- The dark, glossy pupil of a toy robot's eye. A coloured light behind it should glow through; unlit, the inside must stay hidden.
- Datum: the eye's axis and its reference plane, minus pointing into the head.
- It sits in a light-diffusing ring: bore 15 mm across from its front edge at −0.6 down to −2.5, then a recess 16.8 mm across down to −3.7, open to the rear. It goes in from behind.
- In front it may stand up to 1 mm proud of the plane.
- Small fingers will poke and pick at it. It must not come out forward, crack or leave a sharp edge.
- Two per robot, 100,000 a year.

The part is touched, lit from behind and looked at closely, so I want a tough, clear plastic with the tint in the melt. Polycarbonate does that, and a polished cavity gives the gloss without a later step.

The shape is a cap with an even 1.3 mm wall at the dome, so it moulds without sink marks and glows evenly. The dome rises 0.5 mm above the plane and falls away to −0.6 at its edge, leaving little to pick at. The body is 14.8 mm across, 0.1 mm clear of the bore all round.

Behind, a flange 16.5 mm across and 1.2 thick is wider than the bore, so the lens cannot be pulled out forward even if its glue fails. Against a push inward the glue alone holds it, and that needs a test. The gate goes on a 0.5 mm flat of the flange, where it is out of sight and its stub stays inside the recess.

CAD program (build123d, mm):

```python
"""Eye lens."""

import math
from build123d import *

FAR = 60
GATE_STUB = 0.5  # what is left of a gate; in a close seat it stands on a flat or in a pocket as deep
LENS_D = 14.8
EYE_BACK = 3.7
LENS_RISE = 0.5
LENS_FLANGE_D = 16.5
LENS_FLANGE_Z = -2.5
LENS_WALL = 1.3


def block(xs, ys, zs):
    return Solid.make_box(*(abs(b - a) for a, b in (xs, ys, zs)), Plane((min(xs), min(ys), min(zs))))


def turned(*points, axis=Axis.Z):
    """A solid of revolution about Z or X through (radius, along) corners. A nested run of points is a smooth curve."""
    flat = lambda p: (p[0], p[1]) if axis == Axis.Z else (p[1], p[0])
    runs = [[flat(p) for p in (run if isinstance(run[0], tuple) else [run])] for run in points]
    with BuildPart() as solid:
        with BuildSketch(Plane.XZ):
            with BuildLine():
                for run, following in zip(runs, runs[1:] + runs[:1]):
                    if len(run) > 1:
                        (ThreePointArc if len(run) == 3 else Spline)(*run)
                    if run[-1] != following[0]:
                        Line(run[-1], following[0])
            make_face()
        revolve(axis=axis)
    return solid.part


def dome(r, edge, top):
    """Three points of a spherical cap, from its top on the axis to its edge."""
    ball = (r ** 2 + (top - edge) ** 2) / (2 * (top - edge))
    return (0, top), (r / 2, top - ball + math.sqrt(ball ** 2 - r ** 2 / 4)), (r, edge)


def gate_flat(reach, turn=0):
    """Cuts the flat for a gate from a rim of that reach; turn runs from +x about z."""
    return block((reach - GATE_STUB, FAR), (-FAR, FAR), (-FAR, 4 * FAR)).rotate(Axis.Z, turn)


r, inner, top = LENS_D / 2, LENS_D / 2 - LENS_WALL, LENS_RISE - LENS_WALL
with BuildPart() as lens:
    add(turned(dome(r, -0.6, LENS_RISE), (r, LENS_FLANGE_Z), (LENS_FLANGE_D / 2, LENS_FLANGE_Z), (LENS_FLANGE_D / 2, -EYE_BACK), (inner, -EYE_BACK), dome(inner, top - 0.8, top)[::-1]))
    add(gate_flat(LENS_FLANGE_D / 2), mode=Mode.SUBTRACT)

result = lens.part
```
